- Two of these telescope out of the calf tubes of a leg exerciser and carry the foot support. Distances run along the calf from the knee axis.
- Outer tube: bore 15.6 mm, with a 4 mm cross pin at 30 mm.
- Guide at its mouth: a dry bush with a 14 mm bore, from 262 to 270 mm. A shoulder at 244 mm stops a plastic slider on this part's inner end. The slider's head stands 10 mm out of that end, and is forked to straddle the 4 mm pin. The slider's spigot needs a bore of about 11 mm and a 3 mm cross pin, 11 mm from the end, square to the 4 mm pin and to the ankle screw.
- The ankle axis must travel from 281 to 491 mm. The ankle bracket's seat reaches 7 mm past that axis, with an M6 screw through it on the axis.
- Load: 100 N at the heel, 25 mm beyond the ankle axis, shared by both tubes.
- Users read the set length from it. It is wiped daily, and a knob's tip clamps on it.
- 3,000 a year.

At the longest setting the tube reaches from its stop at 244 mm to the bottom of the ankle seat at 498 mm, so it is 254 mm long. Pushed in, its end then stands at 34 mm, just clear of the cross pin, which the slider's fork straddles.

The bush fixes the outside at 14 mm. A wall of 1.5 mm leaves the 11 mm bore for the slider. Fully out, 50 N acts 246 mm from the bush: 12.3 N m on a section modulus of 167 mm³ is 74 MPa, and the tube itself bends by about 0.9 mm. Stainless 304, polished, takes that, the wiping and the knob's tip without a coating that could wear off in the bush.

It is stock tube, ordered with an outside of 13.9 to 14.0 mm: the usual tolerance allows 0.1 mm over size, which can jam in the bush. It is sawn and cross-drilled: 6.2 mm for the ankle screw, 3 mm for the slider's pin. Eleven engraved lines, 18 mm apart and 0.25 mm deep, make the scale. They are cut below the surface, so they pass the bush. With lines alone, users would have to count up to eleven of them to know the length, so the numbers 1 to 11, 3 mm high and as deep as the lines, are engraved beside them. Each stands on the ankle's side of its line, so that it is out of the bush when the line is, and upright as seen from the foot. With line 1 at the bush's mouth the ankle axis is at 290 mm, with line 11 at 470 mm.

The part in CadQuery (millimetres):

```python
"""Shin tube. z = 0 is the end in the ankle bracket; the scale looks toward +y."""

import cadquery as cq

shin_d = 14
shin_wall = 1.5
glider_pin = 11
shin_seat = 7
shin_l = 254
tick_pitch = 18
tick_first = 27
ticks = 11
tick_depth = 0.25
tick_swing = 45
figure_w = 1.7
figure_h = 3
figure_line = 0.4
figure_pitch = 2.3
figure_drop = 3  # from a line to the middle of its number, toward the ankle
# The strokes of the figures 0 to 9, each from corner to corner: 0 and 1 at the bottom, 2 and 3 halfway, 4 and 5 at the top
figure_strokes = ["01 15 45 04", "15", "45 35 23 02 01", "45 15 01 23", "24 23 15", "45 24 23 13 01", "45 04 01 13 23", "45 15", "01 23 45 04 15", "45 24 23 15 01"]


def number_tool(number):
    """Cuts a line's number, as deep as the line and upright as seen from the foot; z = 0 is the line."""
    wide, high, digits = figure_w - figure_line, (figure_h - figure_line) / 2, str(number)
    figures = cq.Sketch()
    for k, digit in enumerate(digits):
        middle = (k - (len(digits) - 1) / 2) * figure_pitch
        for a, b in (map(int, stroke) for stroke in figure_strokes[int(digit)].split()):
            center = (middle + (a % 2 + b % 2 - 1) * wide / 2, (a // 2 + b // 2 - 2) * high / 2)
            figures = (
                figures.push([center])
                .rect((b % 2 - a % 2) * wide + figure_line, (b // 2 - a // 2) * high + figure_line)
                .reset()
            )
    plane = cq.Plane(origin=(0, 0, -figure_drop), xDir=(-1, 0, 0), normal=(0, 1, 0))
    core = cq.Workplane("XY").cylinder(4 * figure_h, shin_d / 2 - tick_depth)
    return cq.Workplane(plane).placeSketch(figures.clean()).extrude(shin_d).cut(core)


reach = shin_d / 2 - tick_depth + 0.5
tick = (
    cq.Workplane("XZ")
    .moveTo(reach, 0)
    .circle(0.5)
    .revolve(2 * tick_swing + 4, (0, 0, 0), (0, 1, 0))
    .rotate((0, 0, 0), (0, 0, 1), 88 - tick_swing)
)

piece = cq.Workplane("XY").circle(shin_d / 2).circle(shin_d / 2 - shin_wall).extrude(shin_l)
piece = piece.cut(
    cq.Workplane("YZ", origin=(0, 0, shin_seat)).circle(6.2 / 2).extrude(shin_d, both=True)
)
piece = piece.cut(
    cq.Workplane("XZ", origin=(0, 0, shin_l - glider_pin)).circle(3 / 2).extrude(shin_d, both=True)
)
for k in range(ticks):
    line = (0, 0, tick_first + k * tick_pitch)
    piece = piece.cut(tick.translate(line)).cut(number_tool(k + 1).translate(line))

result = piece
```
